A pluggable module leaks radio noise where it enters its metal cage. We need a springy contact ring there that touches the cage on all four sides.

From the cage stop (y) and the module's underside (z): the ring sits on a neck 13.35 wide and 8.2 high, its foot at z 0.25, from y 0 to 6.2. The neck's corners have 0.4 radius behind y 3.6 and 0.15 in front. A latch works in a channel 5.9 wide in the middle of the underside, open to y 5.45, its rims chamfered 0.4. Keep the channel's middle free.

The cage measures 14.0 x 8.95 inside, at most 14.1 x 9.1. The module slides in rear end first and comes out again many times; insertion may take 18 N in all, extraction 12.5 N. Case temperature 0 to 70 °C; 50,000 a year.

The fingers must bend a lot in very little height, and surface strain grows with thickness. That settles on 0.05 stainless spring steel 301, slit and arched in a die, then wrapped on a multi-slide and passivated.

The band lies on the rear of the neck. Its two ends turn up 1 mm into the latch's channel and hook there, so it needs no weld. Its 0.4 corners cannot pass the neck's squarer front corners, which stops it creeping forward.

There are 22 fingers: eight on top, five on each side, and two on either side of the channel. Free, they span 14.40 x 9.25. With the module centred in the largest cage, those on top and at the sides are pressed in by 0.15, but the lower four only just touch, as the neck's middle lies 0.075 above the module's. The eight on top outpush these four, so the module settles about 0.1 lower, and then all four sides press. Each rises at 22° from its rear root, which leads it into the cage, and falls at 17° to a tip that ends just off the neck. The tip then lands on the neck and cannot catch on the way out. The slits are 0.35 wide with round ends.

CAD program (FreeCAD, mm):

```python
"""EMI collar. Origin in the middle of the neck, at the stop."""

import math

import FreeCAD as App
import Part
from FreeCAD import Vector

WIDTH = 13.55
HEIGHT = 8.55
RECESS = 0.2
COLLAR_T, COLLAR_R, COLLAR_REAR, SLIT, SLIT_Y = 0.05, 0.4, 6.2, 0.35, 3.6
NECK_STEP = 0.1
NECK_FOOT = RECESS + COLLAR_T  # sunk so far that the body meets the cage before the lower fingers yield
NECK_W, NECK_H = WIDTH - 2 * NECK_STEP, HEIGHT - NECK_STEP - NECK_FOOT
COLLAR_W = NECK_W + 2 * COLLAR_T
COLLAR_H = NECK_H + 2 * COLLAR_T
FINGER_ROOT, FINGER_RISE, FINGER_FALL, FINGER_R = 3.5, 22, 17, 1
FINGER_UP, FINGER_DOWN = 0.87, 1.45  # straight lengths before and after the crest
TOP_FINGERS, TOP_PITCH, SIDE_FINGERS, SIDE_PITCH = 8, 1.6, 5, 1.52
UNDER_FINGERS, HOOK_H, HOOK_END = 2, 1, 5.3
CHANNEL_W = 5.9


def make_profile(points, arcs):
    """The face within the points; an edge that ends at an index in arcs is an arc, tangent to the line before it."""
    edges = []
    for i, end in enumerate(points):
        start = points[i - 1]
        if i in arcs:
            chord = end - start
            # the arc's middle lies halfway between the directions of the tangent and the chord
            lean = (start - points[i - 2]).normalize() + Vector(chord).normalize()
            middle = start + lean * (chord.Length / lean.Length ** 2)
            edges.append(Part.Arc(start, middle, end).toShape())
        else:
            edges.append(Part.LineSegment(start, end).toShape())
    return Part.Face(Part.Wire(edges))


def finger_side(offset):
    """The corners of one side of the finger, from the band to the tip, at an outward offset from its middle."""
    middle = FINGER_R + COLLAR_T / 2
    rise, fall = math.radians(FINGER_RISE), math.radians(FINGER_FALL)
    # centre of the crest's arc; the root's is at (FINGER_ROOT, FINGER_R)
    cy = FINGER_ROOT - 2 * middle * math.sin(rise) - FINGER_UP * math.cos(rise)
    cz = FINGER_R - 2 * middle * math.cos(rise) + FINGER_UP * math.sin(rise)
    inner, outer = middle - offset, middle + offset
    crest_end = (cy - outer * math.sin(fall), cz + outer * math.cos(fall))
    return [
        (SLIT_Y, offset - COLLAR_T / 2),
        (FINGER_ROOT, offset - COLLAR_T / 2),
        (FINGER_ROOT - inner * math.sin(rise), FINGER_R - inner * math.cos(rise)),
        (cy + outer * math.sin(rise), cz + outer * math.cos(rise)),
        crest_end,
        (crest_end[0] - FINGER_DOWN * math.cos(fall), crest_end[1] - FINGER_DOWN * math.sin(fall)),
    ]


def make_finger(width):
    """One spring finger, running from the band toward -y; z is outward, from the collar's outer face."""
    low, high = finger_side(-COLLAR_T / 2), finger_side(COLLAR_T / 2)
    points = [Vector(-width / 2, y, z) for y, z in low + high[::-1]]
    finger = make_profile(points, (2, 4, 8, 10)).extrude(Vector(width, 0, 0))
    tip = min(finger.Faces, key=lambda face: face.CenterOfMass.y)
    return finger.makeFillet(SLIT / 2, [edge for edge in tip.Edges if edge.Length < 2 * COLLAR_T])


def finger_row(count, pitch):
    return [(i - (count - 1) / 2) * pitch for i in range(count)]


TOP_ROW, SIDE_ROW = finger_row(TOP_FINGERS, TOP_PITCH), finger_row(SIDE_FINGERS, SIDE_PITCH)
UNDER_ROW = TOP_ROW[:UNDER_FINGERS] + TOP_ROW[-UNDER_FINGERS:]


def slits(row, pitch):
    return [a + pitch / 2 for a, b in zip(row, row[1:]) if b - a < 1.5 * pitch]


x, z, hook = COLLAR_W / 2, COLLAR_H / 2, CHANNEL_W / 2 - COLLAR_T
bend = COLLAR_R + COLLAR_T  # outer radius of the bends
faces = ((0, COLLAR_H, TOP_ROW, TOP_PITCH), (90, COLLAR_W, SIDE_ROW, SIDE_PITCH),
         (180, COLLAR_H, UNDER_ROW, TOP_PITCH), (270, COLLAR_W, SIDE_ROW, SIDE_PITCH))

# half of the band, mirrored
corners = [
    (0, z),
    (x - bend, z),
    (x, z - bend),
    (x, bend - z),
    (x - bend, -z),
    (hook + bend, -z),
    (hook, bend - z),
    (hook, HOOK_H - z),
    (hook + COLLAR_T, HOOK_H - z),
    (hook + COLLAR_T, bend - z),
    (hook + bend, COLLAR_T - z),
    (x - bend, COLLAR_T - z),
    (x - COLLAR_T, bend - z),
    (x - COLLAR_T, z - bend),
    (x - bend, z - COLLAR_T),
    (0, z - COLLAR_T),
]
half = make_profile([Vector(px, SLIT_Y, pz) for px, pz in corners], (2, 4, 6, 10, 12, 14))
half = half.extrude(Vector(0, COLLAR_REAR - SLIT_Y, 0))
collar = half.fuse(half.mirror(Vector(0, 0, 0), Vector(1, 0, 0))).removeSplitter()

# the hooks end with the latch's channel
cut_w = CHANNEL_W + 2 * (COLLAR_R + COLLAR_T)
collar = collar.cut(
    Part.makeBox(cut_w, COLLAR_REAR, 2 * HOOK_H, Vector(-cut_w / 2, HOOK_END, COLLAR_T / 2 - z - HOOK_H))
)

slit_ends, fingers = [], []
for turn, size, row, pitch in faces:
    for place in slits(row, pitch):
        slit_end = Part.makeCylinder(SLIT / 2, 4 * COLLAR_T, Vector(place, SLIT_Y, size / 2 - 2 * COLLAR_T))
        slit_ends.append(slit_end.rotated(Vector(0, 0, 0), Vector(0, 1, 0), turn))
    finger = make_finger(pitch - SLIT)
    for place in row:
        fingers.append(
            finger.translated(Vector(place, 0, size / 2)).rotated(Vector(0, 0, 0), Vector(0, 1, 0), turn)
        )

result = collar.cut(slit_ends).multiFuse(fingers).removeSplitter()
Part.show(result)
```
